- Insulates the hinged lid of a cold box held at 2 to 8 °C in a room of up to 28 °C. Two of these are stacked under the lid.
- Datum: the box's axis, at the lid's underside; y to the rear.
- The mouth below is 250 mm across.
- The hinge's axis lies at y 129, 9.5 mm above the datum, and the lid opens 70°.
- Tips of two hinge screws, 4 mm thick, stand 1 mm out of the lid at x ±12, y 117.
- A block 40 × 39 mm and 20 mm high hangs from the lid, centred at y −98.5.
- The nearest vial caps stand 24 mm below the lid.
- 300 a year.

Two layers have 24 mm between lid and caps. At 10 mm each they fill 20 mm, level with the block's underside, and leave 4 mm over the vials. Foam sheet cut by laser needs no die and keeps a clean edge.

The disc is 244 mm across, 3 mm clear of the mouth all round. The lid's swing uses part of that. The lower front edge starts 29.5 mm below the hinge's axis and about 251 mm in front of it, so it first moves forward by √(251² + 29.5²) − 251 = 1.7 mm. A tight plug would rub there at every opening.

At the rear the disc is cut straight at y 111, which clears the screw tips. At the front a notch 42 mm wide, open to the edge, passes round the hanging block with 1 mm at each side. A closed window would leave a rim 3 mm wide at most there, which would soon tear.

CAD program (CadQuery, mm):

```python
"""Lid foam. Two of these plug the mouth, round the block that hangs from the lid.
z = 0 is the layer's own underside: 10 mm below the lid's for the upper layer, 20 mm for the lower."""

import cadquery as cq

COOLER_D = 300
COOLER_MOUTH = 250
FOAM_T = 10
VIAL_ROWS = ((112, 43), (85, 10))
LID_D = 262
HINGE_Y = 129
PROBE_PLATE_Y = -(VIAL_ROWS[0][0] + VIAL_ROWS[1][0]) / 2

hinge_side = (
    cq.Workplane("XY")
    .box(LID_D, LID_D, FOAM_T, centered=(True, False, False))
    .translate((0, HINGE_Y - 18, 0))
)

notch = (
    cq.Workplane("XY")
    .box(2 * 21, COOLER_D, FOAM_T, centered=(True, False, False))
    .edges("|Z")
    .fillet(7)
    .translate((0, PROBE_PLATE_Y + 20 - COOLER_D, 0))
)

foam = (
    cq.Workplane("XY")
    .circle((COOLER_MOUTH - 6) / 2)
    .extrude(FOAM_T)
    .cut(hinge_side)
    .cut(notch)
)

result = foam
```
